Background: a toy puppy's back closes over its gearbox and carries a fixed head and tail. Sizes in mm; x from the middle plane, y rearward, z above the floor.

Requirements:
- The head is two shells that close along y and meet at y 2. Its floor lies at z 91 and is 4.4 thick, and the opening in it is 18.4 × 13.4. Speaker leads pass through.
- Each head shell has a moulding scar under its floor at x 13, up to 0.6 high.
- A child may pull the nose forward with 90 N, 29 above the head's seat.
- The gearbox's top, at z 85 and flat to x ±8.3, must be held down.
- Leg hubs pass the flanks: front, 9.4 across, circling at 2.5 about (y 1, z 56); rear, 8.3 across, at (58, 61).
- The tail's stem is 9 wide with its top at z 65.5, held by a screw from below at y 81.
- The lower body meets this part near z 61, on a seam that rises to z 66.3 at the chest, with screws from below at (±21.8, −15.5), where the bosses meet at z 64, and (±9.5, 76), where they meet at z 69.
- 200,000 a year; tools open in a straight line, without slides.

The head's pull decides this part. A hollow neck post, 18 × 13 mm with 2.2 mm walls, fills the opening in the head and lets the leads through. Two tabs, 3 mm thick, stand out 3.4 mm from the post, reach 3.2 mm over the head's floor and keep it from lifting.

At 90 N the post sees 90 × 29 = 2,610 N mm, about 7 MPa over its plain section. The openings below the tabs leave its root tied to the seat mainly at the sides, where the stress is far higher. Local yield is likely there, and the root needs a pull test.

The part is ABS, moulded and drawn upward. Windows under the tabs let the tool form them without a slide. A pocket 0.6 mm deep in the seat takes the head's scars, with a pad beneath it to keep the 1.7 mm wall.

Two ribs at x ±7.8 bear on the flat of the gearbox and not on its rounded edges. A locating lip 1 mm thick hangs inside the lower body, and screw bosses open downward.

The model, in build123d:

```python
"""Upper body."""

import functools
import math
from build123d import *

WALL, RIB = 1.3, 1.2
DRAFT, LEAD_IN = 0.6, 0.3
SHUT, GATE_SINK = 3, 0.6  # the lean of openings in which the mould shuts steel on steel, and the room for a gate's scar
ROOT = 0.4
LEAN = math.tan(math.radians(1))  # draft of the sculpted skins
OVERRUN = math.radians(108)  # from a skin's crest to its untrimmed edge
LIP, LIP_HIGH, LIP_PLAY = 1, 1.2, 0.15
PILOT = 1.9
WELL = 5
BOSS = 4.8


def both(stroke):
    """A stroke of relief on the left side and its twin on the right."""
    return stroke, (stroke[0], *((-x, *rest) for x, *rest in stroke[1:]))


SEAM, SEAT, SEAT_WALL, RUMP = 61, 91, 1.7, 88
SEAM_CAMBER = (2, -0.095, 0.00084)  # the seam rises toward the chest: its height over SEAM at y = 0, its slope and its bend
BODY = ((-28, 11, 8, 2.4, 11, 2.2), (-24.5, 22, 18.5, 2.4, 21.5, 2.4), (-16, 27, 30, 2.4, 25.7, 3.1), (-5, 28, 35.5, 2.6, 27.7, 4.4), (8, 28, 35.7, 2.7, 27.3, 5.2), (20, 28, 29.6, 2.8, 26.4, 5.5),
        (32, 28, 29.2, 2.9, 25.8, 5.5), (45, 28, 32.6, 3, 25.4, 5.5), (59, 28, 32.7, 3.1, 25.3, 5.5), (73, 28, 28.5, 3.1, 25.5, 5), (84, 23, 19, 2.8, 20, 4), (RUMP, 11, 9, 2.5, 9, 3))
BACK = tuple((y, 0, half, height, n) for y, half, height, n, _, _ in BODY)
RUFF_LOBES = ((0, -25.2, 79.8), (8.8, -23.8, 81.3), (16.2, -20.4, 83.2), (21, -14.2, 85.2), (22.4, -7, 87), (22.5, 0, 88))
RUFF = tuple(s for x, y, z in RUFF_LOBES for s in both((4, (x * 0.97, y + 0.5, z + 1.2, 5.8, 1), (x, y - 0.4, z - 1.2, 5.4, 1))))[1:]
BODY_SCREWS = tuple((side * x, y, z, deep) for x, y, z, deep in ((21.8, -15.5, 64, 9), (9.5, 76, 69, 12)) for side in (1, -1))  # x, y, joint, pilot's depth
NECK_X, NECK_Y, NECK_HIGH, NECK_WALL, NECK_ROOT, TAB_X, TAB_OUT, TAB_THICK, HEAD_FLOOR = 9, 6.5, 8.4, 2.2, 0.35, 7.4, 3.4, 3, 4.4
TAB_Z = SEAT + HEAD_FLOOR + 0.3
HOLD_X, HOLD_LONG = 7.8, 12  # the ribs that hold the gearbox down
HEAD_SEAM, HEAD_GATE_X, GATE_POCKET_WIDE, GATE_POCKET_Y = 2, 13, 5, (-7, 14.5)
FRONT_HIP, REAR_HIP = (1, 56), (58, SEAM)
KEY_D = 8
TAIL_STEM_WIDE = 9
TAIL_STEM_HIGH = 9
TAIL_SADDLE_Y = 76.3
TAIL_SCREW_Y = 81
TAIL_SEAT = SEAM + TAIL_STEM_HIGH / 2
THROW = 2.5
CASE_TOP = 85
FRONT_HUB = 9.4


def polar(centre, length, angle):
    return centre[0] + length * math.cos(math.radians(angle)), centre[1] + length * math.sin(math.radians(angle))


UP = Plane((0, 0, SEAM), (1, 0, 0), (0, 0, 1))


def steered(rows, t):
    """The row at t (0 to 1) on the smooth curve that the rows steer. The first and the last row only lead in and out."""
    spans = len(rows) - 3
    k = min(int(t * spans), spans - 1)
    u = t * spans - k
    a, b, c, d = (1 - u) ** 3, 3 * u**3 - 6 * u * u + 4, -3 * u**3 + 3 * u * u + 3 * u + 1, u**3
    return [(a * p + b * q + c * r + d * s) / 6 for p, q, r, s in zip(*rows[k:k + 4])]


def spot(rows, t, angle):
    """The point (across, along, height) of a form, t along its rows and at an angle from its crest. Both ends close round, and all sides lean in by the draft."""
    tip = lambda row, k: (row[0], row[1], k * row[2], k * row[3], row[4])
    along, middle, half, height, n = steered((tip(rows[0], -1), tip(rows[0], 0), *rows, tip(rows[-1], 0), tip(rows[-1], -1)), t)
    full = (abs(math.sin(angle)) ** n + abs(math.cos(angle)) ** n) ** (-1 / n)
    across, up = half * full * math.sin(angle), height * full * math.cos(angle)
    centre, reach = (rows[-1][0] + rows[0][0]) / 2, (rows[-1][0] - rows[0][0]) / 2
    return middle + across * (1 - LEAN * up / max(r[2] for r in rows)), along - (along - centre) * LEAN * up / reach, up


def relief(strokes):
    """How far strokes raise a skin at a point. A stroke is the width of its soft edge, and its stations (x, y, z, half width, height)."""
    lead = lambda a, b: tuple(2 * p - q for p, q in zip(a, b))
    dabs = [(edge, marks, [steered((lead(*marks[:2]), *marks, lead(*marks[:-3:-1])), k / (12 * len(marks))) for k in range(12 * len(marks) + 1)]) for edge, *marks in strokes]

    def rise(point, normal):
        up, down = 0, 0
        for edge, marks, path in dabs:
            if any(math.dist(point, m[:3]) < m[3] + 5 for m in marks):
                for x, y, z, half, height in path:
                    dx, dy, dz = x - point[0], y - point[1], z - point[2]
                    aside = dx * dx + dy * dy + dz * dz - (dx * normal[0] + dy * normal[1] + dz * normal[2]) ** 2
                    if aside < half * half:
                        q = min((half - math.sqrt(abs(aside))) / edge, 1)
                        up, down = max(up, height * q * q * (3 - 2 * q)), min(down, height * q * q * (3 - 2 * q))
        return up + down

    return rise


def skin(rows, at, inset=0.0, strokes=(), fine=(48, 48), camber=(0, 0, 0)):
    """One smooth face lofted over a form, inset from it and with its relief. It runs on past the parting plane, at."""
    frame, rise, grid, ribs = list(zip(at.origin, at.x_dir, at.y_dir, at.z_dir)), relief(strokes), [], []
    for i in range(fine[0]):
        grid.append([])
        for j in range(fine[1]):
            u, v = 2 * i / (fine[0] - 1) - 1, 2 * j / (fine[1] - 1) - 1
            out = math.hypot(u, v)
            side, crest = math.sin(out * OVERRUN) / out, math.cos(out * OVERRUN)
            across, along, up = spot(rows, 0.5 + math.asin(v * side) / math.pi, math.atan2(u * side, crest))
            up += camber[0] + camber[1] * along + camber[2] * along**2
            grid[i].append([o + x * across + y * along + z * up for o, x, y, z in frame])
    for i, row in enumerate(grid):
        points = []
        for j, point in enumerate(row):
            a = [q - p for p, q in zip(grid[max(i - 1, 0)][j], grid[min(i + 1, fine[0] - 1)][j])]
            b = [q - p for p, q in zip(row[max(j - 1, 0)], row[min(j + 1, fine[1] - 1)])]
            normal = [a[k - 2] * b[k - 1] - a[k - 1] * b[k - 2] for k in range(3)]
            normal = [n / math.hypot(*normal) for n in normal]
            lift = rise(point, normal) - inset
            points.append(Vector(*(p + n * lift for p, n in zip(point, normal))))
        ribs.append(Wire([Edge.make_spline(points, parameters=list(range(fine[1])))]))
    return Shell.make_loft(ribs).face()


def under(face, stock):
    """The part of stock that lies under a skin."""
    return min(stock.split(face, Keep.ALL), key=lambda s: s.volume)


def rim(rows, count=60):
    """Points round a form on its parting plane, anticlockwise."""
    return [spot(rows, k / count, math.pi / 2)[:2] for k in range(count)] + [spot(rows, 1 - k / count, -math.pi / 2)[:2] for k in range(count)]


def plug(points, at, *levels):
    """A solid through an anticlockwise outline at two levels, each (height over at, inset)."""
    wires = []
    for height, inset in levels:
        ways = [Vector(a[1] - b[1], b[0] - a[0]).normalized() for a, b in zip(points[-1:] + points[:-1], points[1:] + points[:1])]
        moved = [at.from_local_coords(Vector(*p, height) + way * inset) for p, way in zip(points, ways)]
        wires.append(Wire([Edge.make_spline(moved, periodic=True, parameters=list(range(len(points) + 1)))]))
    return Solid.make_loft(wires, ruled=True)


def peg(d, tip, root, draft=DRAFT):
    """A round boss or core pin, d across at its tip, that grows by the draft toward its root."""
    way = Vector(root) - Vector(tip)
    at = Plane(tip, z_dir=way)
    return Solid.make_cone(d / 2, d / 2 + way.length * math.tan(math.radians(draft)), way.length, at) if draft else Solid.make_cylinder(d / 2, way.length, at)


def bore(d, a, b):
    return peg(d, a, b, 0)


def lead_in(d, mouth, end):
    """The chamfer at the mouth of a hole."""
    return Solid.make_cone(d / 2 + LEAD_IN, d / 2 - LEAD_IN, 2 * LEAD_IN, Plane(mouth, z_dir=Vector(end) - Vector(mouth)))


def socket(d, mouth, end, draft=DRAFT):
    """A cored hole with a lead-in, d across at its end."""
    return peg(d, end, mouth, draft).fuse(lead_in(d + 2 * math.dist(mouth, end) * math.tan(math.radians(draft)), mouth, end))


def pilot(mouth, end):
    """The hole in which a tapping screw cuts its thread. It narrows by the draft."""
    return socket(PILOT - 2 * math.dist(mouth, end) * math.tan(math.radians(DRAFT)), mouth, end)


def block(x, y, z, root=None, draft=DRAFT):
    """A box over three spans. With root ("+Z", "-X", ...) it is a rib or pocket that grows by the draft toward that side."""
    spans = [sorted(span) for span in (x, y, z)]
    if not root:
        return Solid.make_box(*(hi - lo for lo, hi in spans), Plane([lo for lo, _ in spans]))
    k, wires = "XYZ".index(root[1]), []
    grow = (spans[k][1] - spans[k][0]) * math.tan(math.radians(draft))
    for level, by in zip(spans[k][::1 if root[0] == "+" else -1], (0, grow)):
        (a, b), (c, d) = spans[k - 2], spans[k - 1]
        corners = [(level, u, v) for u, v in ((a - by, c - by), (b + by, c - by), (b + by, d + by), (a - by, d + by))]
        wires.append(Wire.make_polygon([[p[(i - k) % 3] for i in range(3)] for p in corners]))
    return Solid.make_loft(wires, ruled=True)


def about(middle, size):
    return middle - size / 2, middle + size / 2


def notch(d, a, b, reach):
    """A round-bottomed notch on a level axis from a to b, open by reach up or down. Its sides lean apart toward the opening."""
    way, foot = Vector(b) - Vector(a), polar((0, 0), d / 2, 90 + SHUT)
    top = (abs(reach), foot[1] + (abs(reach) - foot[0]) * math.tan(math.radians(SHUT)))
    with BuildPart() as gap:
        with BuildSketch(Plane(a, (0, 0, reach), way)):
            with BuildLine():
                ThreePointArc(foot, (-d / 2, 0), (foot[0], -foot[1]))
                Polyline(foot, top, (top[0], -top[1]), (foot[0], -foot[1]))
            make_face()
        extrude(amount=way.length)
    return gap.part.solid()


def cut(*solids):
    add(list(solids), mode=Mode.SUBTRACT)


def stand(*solids, radius=ROOT, where=lambda edge: True):
    """Stands ribs, bosses or walls in a shell's room, and rounds their roots."""
    cut(*solids)
    fillet(edges(Select.NEW).filter_by(where), radius)


def over_camber(camber, lift, at=Plane.XY):
    """All that lies over a curved parting, lifted by so much."""
    height, slope, bend = camber
    front, rear = -70, 130
    with BuildPart() as stock:
        with BuildSketch(Plane(at.origin, at.y_dir, at.x_dir)):
            with BuildLine():
                curve = Bezier(*(((a + b) / 2, height + lift + slope * (a + b) / 2 + bend * a * b) for a, b in ((front, front), (front, rear), (rear, rear))))
                Polyline(curve @ 1, (rear, 80), (front, 80), curve @ 0)
            make_face()
        extrude(amount=70, both=True)
    return stock.part.solid()


def seam_side(at, lift=0.0):
    """All that lies on one side of the body's seam."""
    return over_camber([v * at.z_dir.Z for v in SEAM_CAMBER], lift, at)


def body_form(rows, at, inset=0.0, strokes=(), fine=(48, 48), past=0.0):
    return under(skin(rows, at, inset, strokes, fine, [v * at.z_dir.Z for v in SEAM_CAMBER]), seam_side(at, -past))


def body_openings(reach):
    # Where hips and tail pass the wall, open by reach toward the seam
    front = FRONT_HUB + 2 * THROW + 1.6
    hips = [hole for side in (1, -1) for hole in (notch(front, (side * 22, *FRONT_HIP), (side * 31, *FRONT_HIP), 10 if reach > 0 else -1),
                                                  notch(KEY_D + 1.4, (side * 22, *REAR_HIP), (side * 31, *REAR_HIP), reach))]
    floor = SEAM - math.copysign(TAIL_STEM_HIGH / 2 + 0.15, reach)
    return [*hips, block(about(0, TAIL_STEM_WIDE + 0.2), (TAIL_SADDLE_Y - 2, RUMP + 2), (floor, SEAM + reach), "+Z" if reach > 0 else "-Z", SHUT)]


def neck_windows():
    """The steel under the neck's two tabs comes up through these."""
    steel = block(about(0, 2 * TAB_X + 0.4), about(HEAD_SEAM, 2 * (NECK_Y + TAB_OUT) + 0.4), (SEAT - 3, TAB_Z), "-Z", SHUT)
    windows = steel.cut(block((-20, 20), about(HEAD_SEAM, 2 * NECK_Y - 0.1), (80, 100))).solids()
    return [window.fillet(NECK_ROOT, window.edges().group_by(Axis.Z)[-1].sort_by_distance((0, HEAD_SEAM, TAB_Z))[:1]) for window in windows]


def neck_bore():
    way = block(about(0, 2 * (NECK_X - NECK_WALL)), about(HEAD_SEAM, 2 * (NECK_Y - NECK_WALL)), (SEAT - 3, SEAT + NECK_HIGH + 0.1), "-Z")
    return way.fillet(NECK_WALL / 2, way.edges().group_by(Axis.Z)[1])


def over_seat(inset):
    return block((-40, 40), (-40, 31), (SEAT - inset, 120))


@functools.cache
def make_upper_body():
    with BuildPart() as room:
        add(body_form(BACK, UP, WALL, fine=(56, 80), past=2))
        add(plug(rim(BACK), UP, (-3, WALL + LIP_PLAY + LIP), (45, WALL + LIP_PLAY + LIP + 0.5)), mode=Mode.INTERSECT)
        # The head's seat, which keeps its wall under the gates' pocket
        stand(block((-40, 40), (-40, 30), (SEAT - SEAT_WALL, 120)), radius=WALL)
        cut(block((HOLD_X, HEAD_GATE_X + GATE_POCKET_WIDE / 2), GATE_POCKET_Y, (SEAT - SEAT_WALL - GATE_SINK, SEAT), "+Z", 60))
        # Ribs under the neck that hold the gearbox down by its flat top, and ribs from them to the shoulders
        stand(*(block(about(side * HOLD_X, RIB), about(HEAD_SEAM, HOLD_LONG), (CASE_TOP, 95), "+Z") for side in (1, -1)),
              *(block((side * HOLD_X, side * 30), about(y, RIB), (CASE_TOP + 0.5, 98), "+Z") for side in (1, -1) for y in about(HEAD_SEAM, 8)))
        stand(*(peg(BOSS, (x, y, z), (x, y, 100)) for x, y, z, _ in BODY_SCREWS), where=lambda edge: edge.bounding_box().max.Z > BODY_SCREWS[0][2] + 1)
        # The rib over the gearbox's rear, and the tail's inner saddle and screw boss
        stand(block((-9, 9), about(44, RIB), (CASE_TOP, 95), "+Z"))
        stand(block(about(0, TAIL_STEM_WIDE), about(TAIL_SADDLE_Y, WALL), (TAIL_SEAT, 92), "+Z"), peg(BOSS, (0, TAIL_SCREW_Y, TAIL_SEAT), (0, TAIL_SCREW_Y, 92)))
    with BuildPart() as lip:
        add(plug(rim(BACK), UP, (-3, WALL + LIP_PLAY), (7, WALL + LIP_PLAY)))
        add(seam_side(UP, -LIP_HIGH), mode=Mode.INTERSECT)
        cut(seam_side(UP, 0.5))
    with BuildPart() as shell:
        add(body_form(BACK, UP, 0, RUFF, (110, 150)))
        cut(over_seat(0))
        add(lip.part)
        cut(room.part)
        cut(*(bore(WELL + 2 * RIB + 0.5, (x, y, z), (x, y, z - 2)) for x, y, z, _ in BODY_SCREWS[:2]))
        # The head closes round this post and under its tabs
        add(block((-NECK_X, NECK_X), about(HEAD_SEAM, 2 * NECK_Y), (SEAT - 0.5, SEAT + NECK_HIGH), "-Z"))
        fillet(shell.edges(Select.NEW), NECK_ROOT)
        add(block((-TAB_X, TAB_X), about(HEAD_SEAM, 2 * (NECK_Y + TAB_OUT)), (TAB_Z - 0.5, TAB_Z + TAB_THICK)))
        cut(neck_bore(), *neck_windows(), *body_openings(-3))
        # The gate scars under the head slide into this pocket
        cut(block(about(HEAD_GATE_X, GATE_POCKET_WIDE), GATE_POCKET_Y, (SEAT - GATE_SINK, SEAT + 1), "+Z"))
        cut(*(pilot((x, y, z), (x, y, z + deep)) for x, y, z, deep in (*BODY_SCREWS, (0, TAIL_SCREW_Y, TAIL_SEAT, 11))))
    return shell.part


result = make_upper_body()
```
